Closes the underside of a camera yoke's bridge, over a motor controller. Datum: middle of the bridge's lower face; x toward the arms, z up.

- Bridge face: 78 x 76 mm, with M2 threads at (±34, ±30), 6 mm deep. A pocket of 56 x 62 mm is open in its middle; the seal must lie round it.
- Arms: flat walls at x = ±39. Wires pass each through a slot 16 mm wide and 11 mm high, centred at z = -10.5.
- Board: 54 x 42 mm; with its looped leads it needs 14 mm below the bridge.
- Camera head: turns below on an axis along x at z = -80, sweeping a radius of 58 mm.
- Sponge frames, 1.5 mm thick and 2.5 mm wide, are to seal all three openings at 1 mm.
- Rain and hosing. The cover goes on before the arms.
- 30 a year.

Three faces have to seal at once: the bridge above and an arm at each end. I make the cover a closed box with three openings, each in a rebate that sets its sponge frame to 1 mm.

Sintered PA12, smoothed and painted, gives the hollow box in one piece without a mould. General walls are 1.5 mm; the top is 2.5 mm and both ends are 2.2 mm, so that material remains under the rebates.

The box is 21 mm deep. That leaves 19.5 mm inside for board and leads, and 1 mm between its floor and the head's sweep. The top opening of 58 x 64 mm passes over the board.

Solid corners carry the M2 screws. Their heads sit in wells, 7 mm below the bridge, so 12 mm screws enter the threads by 5. The lower edges are bevelled, and front and rear are scooped.

The box is 77.2 mm long, which leaves 0.4 mm at each arm. Sintering scatters by about 0.3 mm on this length and paint adds about 0.1 mm, so a long one comes to 77.6 mm and still fits between the arms. With only 0.1 mm at each arm it would come to 78.2 mm, and hold the arms off the bridge. The end rebates are cut 0.6 mm into the box, so that their floors lie 1 mm from the arms.

The model, in FreeCAD:

```python
"""Bridge cover. A closed box; each of its three openings has a rebate for its gasket.
z = 0 is the camera head's axis here, so the bridge's lower face lies at z = 80."""

import FreeCAD as App
import Part
from FreeCAD import Vector

CLEAR = {2: 2.4, 2.5: 2.9, 3: 3.4, 4: 4.5}  # clearance hole for each screw


def both_sides(spots):
    """The spots and their mirror images in x."""
    return [*spots, *[(-s[0], *s[1:]) for s in reversed(spots) if s[0]]]


def grid(dx, dy, x=0, y=0):
    return [(x + i * dx / 2, y + j * dy / 2) for i in (-1, 1) for j in (-1, 1)]


ARM_IN = 39
ARM_R = 38
BRIDGE_Z = 80
BRIDGE_COVER_Z = 59
BRIDGE_WINDOW = (58, 64, 5)
BRIDGE_COVER_END = 2.5
BRIDGE_COVER_PLAY = 0.4  # at each arm, for the scatter of sintering and for paint
SEAL_W = 2.5
SEAL_GAP = 1
COVER_WALL = 1.5
BRIDGE_COVER_SCREWS, SCOOP = grid(68, 60), (62, 22, 58)  # scoop: centre ahead, centre up, radius
WIRE_SLOT = (16, 11, 4.5)
WIRE_SLOT_Z = 69.5


def holes(spots, d, z0, z1):
    """Holes from z0 down to z1."""
    return [Part.makeCylinder(d / 2, z0 - z1, Vector(x, y, z1)) for x, y in spots]


def bridge_cover_body(inset=0, ends=0):
    r, bevel = ARM_R - inset, 12
    half = ARM_IN - max(BRIDGE_COVER_PLAY, ends + 0.1)
    profile = both_sides([(r - bevel - 3, BRIDGE_COVER_Z + inset), (r, BRIDGE_COVER_Z + bevel + inset / 2), (r, BRIDGE_Z - ends)])
    points = [Vector(-half, y, z) for y, z in profile]
    hull = Part.Face(Part.makePolygon(points + points[:1])).extrude(Vector(2 * half, 0, 0))
    for y in (-SCOOP[0], SCOOP[0]):
        hull = hull.cut(Part.makeSphere(SCOOP[2] + inset, Vector(0, y, SCOOP[1]), Vector(1, 0, 0)))
    return hull


def widened(opening, by):
    return opening[0] + 2 * by, opening[1] + 2 * by, opening[2] + by


def rounded_block(size, deep):
    """A block with rounded corners, from z = 0 down."""
    width, height, radius = size
    block = Part.makeBox(width, height, deep, Vector(-width / 2, -height / 2, -deep))
    corners = [e for e in block.Edges if abs(e.Vertexes[0].Z - e.Vertexes[1].Z) > deep / 2]
    return block.makeFillet(radius, corners)


BRIDGE_COVER_SEAT = BRIDGE_Z - 7

top = App.Placement(Vector(0, 0, BRIDGE_Z), App.Rotation())
# the slot's width along y, its height along z, its normal along x
end = App.Placement(Vector(ARM_IN, 0, WIRE_SLOT_Z), App.Rotation(Vector(1, 1, 1), 120))
ends = [App.Placement(Vector(0, 0, 0), App.Rotation(Vector(0, 0, 1), turn)) * end for turn in (0, 180)]

inside = bridge_cover_body(COVER_WALL, BRIDGE_COVER_END)
for x, y in BRIDGE_COVER_SCREWS:
    inside = inside.cut(Part.makeBox(10, 13, 50, Vector(x - 5, y * 1.05 - 6.5, BRIDGE_Z - 25)))
cover = bridge_cover_body().cut(inside)

for place, opening in ((top, BRIDGE_WINDOW), *[(end, WIRE_SLOT) for end in ends]):
    for size, deep in ((opening, BRIDGE_COVER_END + 0.1), (widened(opening, SEAL_W + 0.4), SEAL_GAP)):
        cover = cover.cut(rounded_block(size, deep).transformed(place.toMatrix()))

for hole in holes(BRIDGE_COVER_SCREWS, CLEAR[2], BRIDGE_Z, BRIDGE_COVER_SEAT):
    cover = cover.cut(hole)
for hole in holes(BRIDGE_COVER_SCREWS, 4.6, BRIDGE_COVER_SEAT, BRIDGE_COVER_Z):
    cover = cover.cut(hole)

result = cover.removeSplitter()
Part.show(result)
```
